The welder must see a torch's wire rolls and get at them by hand. This part closes the opening round the front of the torch's housing. Origin: the hinge pin's axis at mid-width; x forward, z up.

- Housing: 60 mm wide, front at x 4. The opening runs round the front and both sides, from z 4.2 to 58.8 and back to x -31.8.
- Hinge: pin Ø3 along y, between ears at y ±20.3. It opens by 90°.
- Catch: a Ø6 magnet in the housing, facing forward at x 1, y 0, z 49.5. The mating magnet is Ø6 x 1.5.
- Inside: a Ø14 thumb nut at x -12.5, z 42.5 ends 26.5 mm from mid-width.
- See-through, hard to ignite, and able to stand knocks and spatter.
- 500 a year.

Clear, tough and hard to ignite points to flame-retardant polycarbonate. The shape bends round three sides and includes its hinge, so it is injection moulded in one piece.

The wall is 2.5 mm. That leaves a little over 0.4 mm to the thumb nut as it is set; a whole turn looser, the nut would touch the window. The sides lean about 1° toward the front so that the part leaves the mould, and the front corners are rounded by about 8 mm like the housing's.

One knuckle, 39.6 mm long with a 3.3 mm bore, turns freely on the pin. Behind the hinge the top edge falls away in a wide curve; a level edge there would strike the housing as the window swings out. The lower edge rises by 3° toward the back as the mould's shut-off.

The magnet sits in a pocket 1.2 mm deep and stands 0.3 mm proud, so it meets its partner.

The part in build123d (millimetres):

```python
"""Window. The brief's origin, the hinge pin's axis at mid-width, lies here at x 24.5, y 0, z -92.5; the axes point the same way."""

from math import radians, sin, tan
from build123d import *

SHELL_Y = 30
SHELL_FRONT = 28.5
SHELL_BOTTOM = -105
SHELL_WALL = 2.5
SHELL_CORNER = 8
SHUT_OFF = 3
WINDOW_Z = (-88, -34)
WINDOW_BACK = -7
WINDOW_CORNERS = (8, 17)
HINGE = (24.5, -92.5)
KNUCKLE_Y = 20
HINGE_BORE = 3.3
CATCH_Z = -43


def outline(corners, plane=Plane.XY):
    """A closed sketch through corners (x, y); a third number rounds the corner, or chamfers it if negative."""
    ends = []
    for k, corner in enumerate(corners):
        here, size = Vector(*corner[:2]), corner[2] if len(corner) > 2 else 0
        back, on = ((Vector(*corners[i % len(corners)][:2]) - here).normalized() for i in (k - 1, k + 1))
        half = radians(back.get_angle(on)) / 2
        run = size / tan(half) if size > 0 else -size
        ends.append((here + back * run, here + (back + on).normalized() * (size / sin(half) - size) if size > 0 else None, here + on * run))
    with BuildSketch(plane) as sketch:
        with BuildLine():
            for (start, middle, end), following in zip(ends, ends[1:] + ends[:1]):
                if middle is not None:
                    ThreePointArc(start, middle, end)
                elif (end - start).length > 1e-6:
                    Line(start, end)
                if (following[0] - end).length > 1e-6:
                    Line(end, following[0])
        make_face()
    return sketch.sketch


def half_section(corners):
    """The sketch of a round piece, from corners (diameter, z)."""
    return outline([(c[0] / 2, *c[1:]) for c in corners], Plane.XZ)


def side(y):
    """The plane of (x, z) at y; it faces -y."""
    return Plane.XZ.offset(-y)


def facing(at, way):
    return Location(Plane(at, z_dir=way))


class Drilled(BasePartObject):
    """A hole down -z: blind ones end in the drill's point; seat is a counterbore (d, depth), sink a countersink."""

    def __init__(self, d, depth, blind=False, seat=None, sink=0, above=0, core=None):
        mouth = [(seat[0], above), (seat[0], -seat[1]), (d, -seat[1])] if seat else [(sink, above), *[(sink, 0)] * bool(above), (d, (d - sink) / 2)] if sink else [(d, above)]
        last, bottom = core or (d, depth)
        steps = [(d, -depth), *([(last, -depth), (last, -bottom)] if core else []), (0, -bottom - blind * last / 2 * tan(radians(20)))]
        super().__init__(Solid.revolve(half_section([(0, above), *mouth, *steps]).face(), 360, Axis.Z), mode=Mode.SUBTRACT)


def window_outline(gap, y):
    """The window from the side; its top edge falls away behind the hinge, so that it can swing out."""
    (low, high), (lower, upper) = WINDOW_Z, WINDOW_CORNERS
    sill = lambda x: (x, low - gap + (SHELL_FRONT - SHELL_WALL - x) * tan(radians(SHUT_OFF)))  # it rises a little toward the back
    return outline([sill(SHELL_FRONT + 5), (SHELL_FRONT + 5, high + gap), (HINGE[0] - 4, high + gap, 40), (WINDOW_BACK - gap, high + gap - 8, upper + gap), (*sill(WINDOW_BACK - gap), lower + gap)], side(y))


def window_plan(inset):
    x, y, lean = SHELL_FRONT - 0.2 - inset, SHELL_Y - inset, 0.7
    return outline([(x, lean - y, SHELL_CORNER - inset), (x, y - lean, SHELL_CORNER - inset), (WINDOW_BACK - 2, y), (WINDOW_BACK - 2, -y)], Plane.XY.offset(SHELL_BOTTOM))


def knuckle_plan():
    hx, y = HINGE[0], KNUCKLE_Y - 0.2
    return outline([(hx + 5, -y), (hx + 5, y), (hx - 5, y - 0.2), (hx - 5, 0.2 - y)], Plane.XY.offset(SHELL_BOTTOM))


with BuildPart() as part:
    extrude(window_plan(0), -SHELL_BOTTOM, dir=(0, 0, 1))
    extrude(window_plan(SHELL_WALL), -SHELL_BOTTOM, dir=(0, 0, 1), mode=Mode.SUBTRACT)
    extrude(window_outline(0, 0), SHELL_Y + 1, both=True, mode=Mode.INTERSECT)
    with BuildPart():
        with BuildSketch(side(0)):
            with Locations(HINGE):
                Circle(3.8)
                Rectangle(3.8, WINDOW_Z[0] - HINGE[1] + 0.5, align=(Align.MIN, Align.MIN))
                Circle(HINGE_BORE / 2, mode=Mode.SUBTRACT)
        extrude(amount=KNUCKLE_Y, both=True)
        extrude(knuckle_plan(), -SHELL_BOTTOM, dir=(0, 0, 1), mode=Mode.INTERSECT)
    with Locations(facing((SHELL_FRONT - 0.2 - SHELL_WALL, 0, CATCH_Z), (-1, 0, 0))):
        Drilled(6.1, 1.2)

result = part.part
```
